- A strip that shuts a motor's winding slot toward the rotor and keeps the wire off the iron there.
- Datum: the inner face of the slot film's two lips, which lie behind the tooth tips; the middle of the 55 mm iron.
- The lips leave 3.8 mm open between them. Behind them the slot is 12.1 mm wide inside the film, whose corners are bent to a radius of 0.5 mm.
- The wires begin 0.6 mm behind the lips at the slot's sides, and farther back toward its middle.
- The film stands 3.5 mm out of the iron at both ends; beyond the iron the way is free for at least 3.9 mm.
- It goes in lengthwise after winding; resin then fills the play.
- 600 V DC supply; winding at up to 135 °C.
- 144,000 a year, twelve a motor.

The task is distance: wire must not find a short way to iron, past the lips or round the ends. The wedge is 11.2 mm wide, so it laps each lip by 3.7 mm. It is 62 mm long and ends level with the film, 3.5 mm outside the iron at each end.

The width stops 0.45 mm short of the slot's sides, which keeps the edges off the film's bent corners. The thickness of 0.5 mm leaves at least 0.1 mm of play in front of the wires and is stiff enough to be pushed in lengthwise. Corners of 1 mm radius keep the leading end from catching a lip.

PET sheet faced with aramid stands the winding's heat and takes up resin. The shape is flat with no fold, so a steel-rule die cuts it in one stroke and needs little outlay.

The part in build123d (millimetres):

```python
"""Slot wedge."""

from build123d import *

STACK_X = 36
SHIELD_X = 96
STACK_L = SHIELD_X - STACK_X
END_PLATE_T = 2.5
IRON_L = STACK_L - 2 * END_PLATE_T
LINER_CUFF = 3.5
LINER_L = IRON_L + 2 * LINER_CUFF
WEDGE_W = 11.2
WEDGE_T = 0.5
WEDGE_CORNER_R = 1

with BuildPart() as wedge:
    with BuildSketch():
        RectangleRounded(LINER_L, WEDGE_W, WEDGE_CORNER_R)
    extrude(amount=WEDGE_T)

result = wedge.part
```
